- This part ties two boom posts, an actuator bracket and two tank-cage feet to a sprayer's deck.
- Datum: the machine's centre line (x) and the line through the posts (y, positive toward the machine's near end).
- Standing on top, rigidly held: 25 mm square steel posts at x ±265, each with a gusset reaching in to x ±202; two bracket plates, 108 mm long, at y ±12.
- Cage feet, 30 mm wide, at x ±120, from y -5 to -81.
- M8 bolts into the deck's bearer at (±120, -20) and (±298, -20), and through the deck at (±298, 45).
- The flat deck ends at x ±320; keep within y 120.
- Load at each post's foot with a stalled actuator: 89 N m outward and 690 N of lift.
- Hands reach it; spray wets it.
- 80 a year.

Everything here stands on one plane, so a flat plate will do, with no folds. It is laser-cut from 4 mm S235, which welds to the posts. It is brushed, since hands meet its edges, and powder-coated after welding.

The strip is 622 mm long and 103 mm wide, from y -43 to 60, enough for both rows of bolts. Two tabs, 36 mm wide, run on to y -82, so that each cage foot rests on steel along its whole length.

The stalled actuator decides the thickness. The bolts either side of a post are 178 mm apart. The inner one holds down 89 / 0.178 + 690 x 33 / 178 = 628 N. At the gusset's toe, 82 mm away, that bends the plate with 51 N m. Its section modulus is 103 x 4² / 6 = 275 mm³, so the stress is 188 MPa, below the 235 MPa yield. The bolt holes are 9.5 mm, to absorb welding distortion.

CAD program (FreeCAD, mm):

```python
"""Boom rail. Here y counts from the machine's middle: the posts stand on y = -295, and the near end lies toward -y."""

import FreeCAD as App
import Part
from FreeCAD import Vector

CLEAR = {3: 3.4, 4: 4.5, 5: 5.5, 6: 6.6, 8: 9, 10: 11, 12: 13}  # ISO 273 clearance holes
EDGE_BREAK, FINGER_D = 0.3, 12  # what is too large to tumble is brushed: sheet on both faces while it is flat, tube at its ends; hands meet no sharp edge, and the powder holds
BEARER_Y = 275
RAIL_T, RAIL_X, RAIL_Y, RAIL_BOLT_X, RAIL_BOLT_Y = 4, 311, (252, 355), 298, 340
SLIM = 20
TANK = (500, 430, 318)
TANK_GAP = 4
RING_Y = TANK[1] / 2 + TANK_GAP + SLIM / 2
LEG_X = 120
FOOT_W = 30


def cut_edges(sheet, thick):
    """Both sides of a sheet's outline and of the cut-outs that a finger enters."""
    return [e for e in sheet.Edges
            if abs(e.Length - thick) > 0.01 and not (len(e.Vertexes) == 1 and 2 * e.Curve.Radius < FINGER_D)]


RAIL_HOLES = [(i * x, -y) for i in (-1, 1) for x, y in ((LEG_X, BEARER_Y), (RAIL_BOLT_X, BEARER_Y), (RAIL_BOLT_X, RAIL_BOLT_Y))]

near, far, tab = -RAIL_Y[1], -RAIL_Y[0], -RING_Y + SLIM / 2 + 6
tabs = [(i * LEG_X + j * (FOOT_W / 2 + 3), y) for i in (1, -1) for j, y in ((1, far), (1, tab), (-1, tab), (-1, far))]
points = [(-RAIL_X, near), (RAIL_X, near), (RAIL_X, far), *tabs, (-RAIL_X, far)]

plan = Part.Face(Part.makePolygon([Vector(x, y, 0) for x, y in points + points[:1]]))
rail = plan.extrude(Vector(0, 0, RAIL_T))
rail = rail.makeFillet(3, [e for e in rail.Edges if e.BoundBox.ZLength > RAIL_T / 2])
rail = rail.cut([Part.makeCylinder((CLEAR[8] + 0.5) / 2, RAIL_T + 2, Vector(x, y, -1)) for x, y in RAIL_HOLES])
rail = rail.makeChamfer(EDGE_BREAK, cut_edges(rail, RAIL_T))

result = rail
Part.show(result)
```
